Design the removable back of a laboratory oven's cabinet, 457 mm wide and 561 mm high. It guards 240 V wiring, so it must need a tool and be earthed. Quantity: 300 a year.

Datum: on the bench, under the middle of the panel's inner face, seen from behind.

- Shell lips, bare steel in their pilot holes: ST4.2 screws at x 0 and ±152.5, height 547.5, and at x ±216, heights 75, 281 and 487.
- Base: underside 3 mm above the bench; its pads start 22 mm in.
- Cord bushing at x 0, height 50. It snaps into 1 mm sheet, in a 14 mm hole with flats 12.6 mm apart.
- Hose barbs: 1/4 NPT threads, taped to about 15.3 mm, pass through at x 111 and 187.5, height 47.5. They screw into couplings on a bracket that lies on the inner face, held by ST3.5 screws at x 130.25 and 168.25, same height.

The control bay behind ends at height 102.8 and needs cooling air. Fingers must stay out.

The panel has to close the back, let the bay breathe and come off for service. It is 1 mm galvanised sheet, the thickness that the cord bushing snaps into, laser cut with a single fold.

I leave the zinc bare. The nine screws then connect the panel to the shell through bare metal, and no paint has to be scraped off for the earth.

The lower edge folds 12 mm inward under the base. The fold stiffens the edge and keeps the panel from rising, but it can slide out rearward: there the two screws at height 75 hold the bottom, 73 mm above the edge. The fold stays 10 mm clear of the pads. At 446 mm wide, the panel ends 5.5 mm inside the cabinet's sides.

Four slots, 76.5 x 6.4 mm, are too narrow for a finger. The upper pair ends 5.6 mm under the bay's roof, where warm air collects.

The barbs pass through 17 mm holes without touching the panel, so their tightening torque reaches it only through the bracket's screws. The bushing's hole has flats, which keep the cord from twisting.

CAD program (CadQuery, mm):

```python
"""Rear panel. Its folded lower edge reaches under the base. Origin: on the bench under the middle of its inner face; y points up and z to the rear, so the heights named Z below run along y."""

import cadquery as cq

HEM_Z = 2  # lower edge of shell and rear panel
SMALL_CLEAR = 3.9
M4_CLEAR = 4.5
REAR_W, REAR_TO = 446, 554.5
REAR_T, REAR_HOOK = 1, 12  # its thickness, and how far its fold reaches under the base
REAR_SCREWS = [(k * 152.5, 547.5) for k in (-1, 0, 1)] + [(s * 216, 75 + k * 206) for s in (-1, 1) for k in range(3)]
VENT_L, VENT_W = 76.5, 6.4
VENTS = [(x, z) for x in (-94, 94) for z in (76.5, 94)]
CORD_Z = 50
BUSHING_HOLE = 14
BUSHING_FLATS = 12.6
PORT_X, PORT_Z, PORT_HOLE = (111, 187.5), 47.5, 17  # vacuum, purge
PORT_MID = sum(PORT_X) / 2
PORT_SCREW_PITCH = 38

PORT_SCREWS = [(PORT_MID + s * PORT_SCREW_PITCH / 2, PORT_Z) for s in (-1, 1)]

# Folded sheet, with an inside bend radius of one thickness
panel = (
    cq.Workplane("YZ", origin=(-REAR_W / 2, 0, 0))
    .moveTo(REAR_TO, REAR_T)
    .lineTo(HEM_Z + 2 * REAR_T, REAR_T)
    .tangentArcPoint((HEM_Z, -REAR_T), relative=False)
    .lineTo(HEM_Z, -REAR_HOOK)
    .lineTo(HEM_Z + REAR_T, -REAR_HOOK)
    .lineTo(HEM_Z + REAR_T, -REAR_T)
    .tangentArcPoint((HEM_Z + 2 * REAR_T, 0), relative=False)
    .lineTo(REAR_TO, 0)
    .close()
    .extrude(REAR_W)
    .edges("(|Z and >Y) or (|Y and <Z)")
    .fillet(1)
)

# Cord bushing hole with two flats
bushing = (
    cq.Workplane("XY", origin=(0, CORD_Z, 0))
    .circle(BUSHING_HOLE / 2)
    .extrude(REAR_T)
    .intersect(
        cq.Workplane("XY", origin=(0, CORD_Z, 0))
        .rect(BUSHING_HOLE + 1, BUSHING_FLATS)
        .extrude(REAR_T)
    )
)

vents = cq.Workplane("XY").pushPoints(VENTS).slot2D(VENT_L, VENT_W).extrude(REAR_T)
screws = cq.Workplane("XY").pushPoints(REAR_SCREWS).circle(M4_CLEAR / 2).extrude(REAR_T)
ports = cq.Workplane("XY").pushPoints([(x, PORT_Z) for x in PORT_X]).circle(PORT_HOLE / 2).extrude(REAR_T)
port_screws = cq.Workplane("XY").pushPoints(PORT_SCREWS).circle(SMALL_CLEAR / 2).extrude(REAR_T)

result = panel.cut(bushing).cut(vents).cut(screws).cut(ports).cut(port_screws)
```
